Water runs from a self-closing tap for as long as a small piston takes to rise in its cylinder; this part is that cylinder. It hangs from a shoulder under the valve's cartridge, the datum, on an M18 x 1 male thread that ends 7 mm down; the valve seat is at 8 mm. It must go in through a 22 mm bore and end within 37 mm. The piston's lip seal, moulded 16.2 mm across, starts 15 mm down and the piston's end 22.6 mm down; both travel 6 mm as set, 8 mm at most. Rising, the piston pulls with about 19 N, and the 6 mm should take 5 s. Meanwhile 5 L/min must reach the seat from outside the part. The supply is strained water up to 65 °C. 20,000 a year are needed, and the part must unscrew for service.

A closed cup with a fine groove inside is a moulding job at this volume. Acetal is stable in warm water and slides well against rubber.

The bore is 16 mm, so 6 mm of stroke sweeps 201 x 6 = 1.2 mL. It refills through a 60° V groove, 0.2 mm deep, with 0.023 mm². The 19 N pull makes 0.95 bar; with an estimated loss of 1.7 velocity heads that gives 10.5 m/s, 0.24 mL/s and 5.0 s, to be tested. The seal wipes the groove at each stroke. A ground rib on the mould's core forms it without a burr.

Two windows, 9 x 4 mm, open just below the seat and pass 65 mm², formed by slides. The mouth is wider than the bore, so water gets round the piston there.

The floor is 31.6 mm down, 1 mm below the piston at its longest stroke. Outside, 21.5 mm clears the 22 mm bore, with 0.6° of draft. A 10 mm hexagon below tightens the cup against its shoulder; the M18 thread is tapped afterwards.

The model, in FreeCAD:

```python
"""Damper sleeve."""

from math import cos, pi, radians, sin, tan

import FreeCAD as App
import Part
from FreeCAD import Vector

BRIDGE_LOW = -30
FINE = 1  # pitch of all the large metric threads
SLEEVE_THREAD = 18
SEAT_Z = -38
LONGEST = 8
KEY_AF = 10
SEAT_WASHER_T = 3
SEAT_BITE = 0.4
DAMPER_BORE, BLEED_DEPTH, BLEED_ANGLE = 16, 0.2, 60  # 1.2 mL swept, refilled at 0.24 mL/s through a moulded V that each push flushes
PISTON_LOW = -12
SLEEVE_D, SLEEVE_TAP, SLEEVE_MOUTH, SLEEVE_CONE, SLEEVE_WALL, SLEEVE_KEY, SLEEVE_DRAFT = 21.5, 8, 13, 14.2, 2, 3, 0.6
WINDOW_W, WINDOW_H, WINDOW_Z = 9, 4, -10.5
CUP_Z = SEAT_Z + SEAT_BITE - SEAT_WASHER_T
SLEEVE_DEPTH = BRIDGE_LOW - CUP_Z - PISTON_LOW + LONGEST + 1  # the piston never reaches the sleeve's floor


def section(outline):
    """Half section of a round piece, from (diameter, height) corners."""
    points = [Vector(d / 2, 0, z) for d, z in outline]
    return Part.Face(Part.makePolygon(points + points[:1]))


def drafted(d, length, angle=SLEEVE_DRAFT):
    """What is left of a diameter after a length of draft."""
    return d - 2 * length * tan(radians(angle))


def circles_below(shape, z):
    return [e for e in shape.Edges if isinstance(e.Curve, Part.Circle) and e.Curve.Center.z < z]


SLEEVE_PILOT, SLEEVE_L = SLEEVE_THREAD - FINE, SLEEVE_DEPTH + SLEEVE_WALL


def sleeve_outside():
    cup = section(
        [(0, 0), (SLEEVE_D, 0), (drafted(SLEEVE_D, SLEEVE_L), -SLEEVE_L), (0, -SLEEVE_L)]
    ).revolve(Vector(0, 0, 0), Vector(0, 0, 1), 360)
    cup = cup.makeFillet(SLEEVE_WALL, circles_below(cup, 1 - SLEEVE_L))
    r = KEY_AF / 2 / cos(radians(30))
    corners = [Vector(r * cos(i * pi / 3), r * sin(i * pi / 3), -SLEEVE_L) for i in range(6)]
    key = Part.Face(Part.makePolygon(corners + corners[:1])).extrude(Vector(0, 0, -SLEEVE_KEY))
    return cup.fuse(key)


def sleeve_room():
    """Mouth, damper bore and bleed groove, as the mould's core forms them."""
    run = SLEEVE_DEPTH - SLEEVE_CONE
    top, low, hollow = drafted(DAMPER_BORE, -run / 3), drafted(DAMPER_BORE, 2 * run / 3), KEY_AF - 2 * SLEEVE_WALL
    room = section(
        [(0, 0), (drafted(SLEEVE_PILOT, -SLEEVE_TAP), 0), (drafted(SLEEVE_PILOT, SLEEVE_MOUTH - SLEEVE_TAP), -SLEEVE_MOUTH),
         (top, -SLEEVE_CONE), (low, -SLEEVE_DEPTH), (hollow, -SLEEVE_DEPTH),
         (hollow, -SLEEVE_DEPTH - SLEEVE_KEY), (0, -SLEEVE_DEPTH - SLEEVE_KEY)]
    ).revolve(Vector(0, 0, 0), Vector(0, 0, 1), 360)
    room = room.makeFillet(SLEEVE_WALL / 4, circles_below(room, 1 - SLEEVE_DEPTH))
    half = tan(radians(BLEED_ANGLE / 2))
    ends = []
    for d, z in ((drafted(top, SLEEVE_MOUTH - SLEEVE_CONE), -SLEEVE_MOUTH), (low, -SLEEVE_DEPTH)):
        tip = d / 2 + BLEED_DEPTH
        corners = [Vector(0, tip, z), Vector(-half, tip - 1, z), Vector(half, tip - 1, z)]
        ends.append(Part.makePolygon(corners + corners[:1]))
    return room.fuse(Part.makeLoft(ends, True))


def sleeve_windows():
    x, y, r = -2 * SLEEVE_D, (WINDOW_W - WINDOW_H) / 2, WINDOW_H / 2
    low, high = WINDOW_Z - r, WINDOW_Z + r
    slot = Part.Wire([
        Part.LineSegment(Vector(x, -y, low), Vector(x, y, low)).toShape(),
        Part.Arc(Vector(x, y, low), Vector(x, y + r, WINDOW_Z), Vector(x, y, high)).toShape(),
        Part.LineSegment(Vector(x, y, high), Vector(x, -y, high)).toShape(),
        Part.Arc(Vector(x, -y, high), Vector(x, -y - r, WINDOW_Z), Vector(x, -y, low)).toShape(),
    ])
    return Part.Face(slot).extrude(Vector(4 * SLEEVE_D, 0, 0))


sleeve = (
    sleeve_outside()
    .cut(sleeve_room())
    .cut(sleeve_windows())
    .cut(Part.makeCylinder(SLEEVE_THREAD / 2, 2 * SLEEVE_TAP, Vector(0, 0, -SLEEVE_TAP)))
    .removeSplitter()
)

result = sleeve
Part.show(result)
```
